Rear cover of a mobile robot's cabinet, 200 a year. The cabinet is 360 mm wide with R16 corners; the panel fits between a plinth at 130 and a deck at 878 mm above the floor. Side panels begin 20 mm round each corner.

Positions are x from the middle, seen from behind, and height:
- frame screws M6: ±45 and ±115 at 826, ±115 at 330
- mains inlet, body 27.5 x 47.5, M3 screws 40 apart: 105, 240
- 22 mm switches: 90 and 20 at 760, 40 at 240
- M10 antenna: -60, 760
- 80 mm fan, M4 on a 71.5 square: 70, 620
- exhaust duct, inside 46 x 26, 150 l/min: -39, 154
- M4 earth stud: 105, 185

Mains is behind it, so fingers must stay out. It gets wiped daily.

One sheet closes the back and both corners. It is 1 mm DC01, laser cut and bent into a shallow U, 360 mm wide with returns 19.5 mm deep. The returns stiffen it and leave a 0.5 mm seam to the side panels. Height is 747 mm, with 0.5 mm free at plinth and deck. It is painted white, since bare DC01 would rust under daily wiping.

Air passes through slots 4 mm wide, too narrow for a finger. Eight of 60 mm cover the fan. Four of 46 mm fit the duct and have 720 mm² open, so the exhaust leaves at 0.0025 / 0.00072 = 3.5 m/s.

The switches get 22.3 mm holes and the antenna 10.3. Frame screws have 7 mm holes, which allow for a welded frame being slightly out. All openings are cut in the flat, before bending. Cut edges, except those of the round holes, are broken by 0.2 mm, since hands meet them when the panel comes off.

CAD program (build123d, mm):

```python
"""Rear panel. Its outside is y = 0, x runs to the right from its middle as seen from behind, and z is the height above the floor.
Places named _AT have the cart's x, which runs the other way."""

from collections import namedtuple
from functools import cache
from build123d import *

SHEET_EDGE = 0.2  # the cut edges of the panel, which is too large to tumble, are brushed by hand to this
DECK_Z = 900
DECK_THICK = 22
CABINET = (360, 640, 16)
SHEET = 1
RETURN = 19.5
SEAM = 0.5
PLINTH_Z = 130
TOP_Z = DECK_Z - DECK_THICK
LOWER_CROSS_Z = 330
RAIL_Z = 826
RAIL_SCREWS_X = (45, 115)
FILTER_AT = (25, 345)
MOUNT = (85, 128, 40)
FILTER_Z = PLINTH_Z + MOUNT[2]
BLOWER = (120, 32)
SNOUT = (14, 45.6, 25.6, 75)
DUCT = (50, 30)
DUCT_WALL = 2
END_STUD = (105, 185)
STOP_AT = (-90, 760)
INLET_AT = (-105, 240)
FAN_AT = (-70, 620)
FAN_HOLES = 71.5
ANTENNA_AT = (60, 760)
ANTENNA = (24, 28, 10)
RESET_AT, ISOLATOR_AT = (-20, 760), (-40, 240)  # at the rear
QUARTERS = [(1, 1), (-1, 1), (-1, -1), (1, -1)]
CLEARANCE = {2.5: 2.9, 3: 3.4, 4: 4.5, 5: 5.5, 6: 6.6, 8: 9}
HEAD = {2.5: 4.5, 3: 5.5, 4: 7, 5: 8.5, 6: 10, 8: 13}
Holes = namedtuple("Holes", "at along d depth blind pitch reamed sink", defaults=(False, 0, False, None))


def clear(at, along, size, depth, sunk=0):
    return Holes(at, along, CLEARANCE[size], depth, sink=(HEAD[size] + (0.5 if size < 4 else 1), sunk) if sunk else None)


def drilled(holes):
    """The drill that starts these holes, and how deep it goes at full size."""
    d = round((holes.d - holes.pitch - 0.2 * holes.reamed) * 20) / 20
    return d, holes.depth + holes.blind * (1.7 * holes.pitch + 0.6 * holes.reamed)


def drill(*sets):
    """Cuts sets of holes from the part being built; blind ones end in the drill's point."""
    for holes in sets:
        d, depth = drilled(holes)
        r, mouth = holes.d / 2, [(holes.d / 2, -1)]
        if holes.sink:
            wide, deep = holes.sink[0] / 2, holes.sink[1]
            mouth = [(wide, -1), (wide, deep), (r, deep or wide - r)]
        end = [(d / 2, holes.depth), (d / 2, depth), (0, depth + 0.3 * d)] if holes.blind else [(0, holes.depth)]
        line = list(dict.fromkeys([(0, -1), *mouth, (r, holes.depth), *end]))
        cutter = Solid.revolve(Face(Wire.make_polygon([(x, 0, z) for x, z in line])), 360, Axis.Z)
        add([cutter.moved(Plane(at, z_dir=holes.along).location) for at in holes.at], mode=Mode.SUBTRACT)


def plan(size, x=0, y=0, z=0):
    """A rectangle with round corners (wide, long, corner), lying level."""
    with BuildSketch(Plane.XY.offset(z)) as sketch:
        with Locations((x, y)):
            RectangleRounded(*size)
    return sketch.sketch


def channel(width, legs, thick, radius, plane=Plane.XY):
    """The section of a U bent from sheet: its back's outside on the plane's x axis, its legs toward +y."""
    with BuildSketch(plane) as sketch:
        with Locations((0, legs)):
            RectangleRounded(width, 2 * legs, radius + thick)
            RectangleRounded(width - 2 * thick, 2 * (legs - thick), radius, mode=Mode.SUBTRACT)
            Rectangle(2 * width, 2 * legs, align=(Align.CENTER, Align.MIN), mode=Mode.SUBTRACT)
    return sketch.sketch


def break_edges(sheet, thick, size):
    """Breaks the outline and the cut-outs of the sheet being built, on both faces, but not its round holes. Size 0 leaves it as the laser cuts it."""
    if size:
        rims = [edge for face in sheet.faces() if 2 * face.area < thick * sum(e.length for e in face.edges()) for edge in face.edges()]
        chamfer([edge for edge in rims if rims.count(edge) == 1 and not edge.is_closed and abs(edge.length - thick) > 0.001], size)


RAIL_SCREWS = [side * x for side in (-1, 1) for x in RAIL_SCREWS_X]
INWARD, PANEL_Z0, PANEL_Z1 = (0, 1, 0), PLINTH_Z + SEAM, TOP_Z - SEAM
INLET, INLET_HOLES, STOP_HOLE = (28, 48, 1), 40, 22.3  # IEC 60320 C14 module


def slots(x, z, length, count, width=4, pitch=8):
    """Cuts a grille from the panel being built."""
    with BuildSketch(Plane.XZ) as sketch:
        with Locations((x, z)), GridLocations(0, pitch, 1, count):
            SlotOverall(length, width)
    extrude(sketch.sketch, 2 * SHEET, both=True, mode=Mode.SUBTRACT)


def cut_out(size, x, z):
    extrude(Plane.XZ * plan(size, x, z), 2 * SHEET, both=True, mode=Mode.SUBTRACT)


def fan_spots():
    return [(FAN_AT[0] + a * FAN_HOLES / 2, FAN_AT[1] + b * FAN_HOLES / 2) for a, b in QUARTERS]


def end_sheet():
    extrude(Pos(0, 0, PANEL_Z0) * channel(CABINET[0], RETURN, SHEET, CABINET[2] - SHEET), PANEL_Z1 - PANEL_Z0)
    drill(Holes([(x, 0, RAIL_Z) for x in RAIL_SCREWS] + [(x, 0, LOWER_CROSS_Z) for x in RAIL_SCREWS[1::2]], INWARD, 7, SHEET), Holes([(END_STUD[0], 0, END_STUD[1])], INWARD, 4, SHEET))


@cache
def make_rear_panel(edge=SHEET_EDGE):
    with BuildPart() as panel:
        end_sheet()
        cut_out(INLET, -INLET_AT[0], INLET_AT[1])
        slots(-FAN_AT[0], FAN_AT[1], 60, 8)
        slots(-FILTER_AT[0] - SNOUT[0], FILTER_Z - BLOWER[1] / 2, DUCT[0] - 2 * DUCT_WALL, 4, pitch=7)
        drill(Holes([(-x, 0, z) for x, z in (STOP_AT, RESET_AT, ISOLATOR_AT)], INWARD, STOP_HOLE, SHEET), Holes([(-ANTENNA_AT[0], 0, ANTENNA_AT[1])], INWARD, ANTENNA[2] + 0.3, SHEET),
              clear([(-x, 0, z) for x, z in fan_spots()], INWARD, 4, SHEET),
              clear([(-INLET_AT[0] + side * INLET_HOLES / 2, 0, INLET_AT[1]) for side in (-1, 1)], INWARD, 3, SHEET))
        break_edges(panel, SHEET, edge)
    return panel.part


result = make_rear_panel()
```
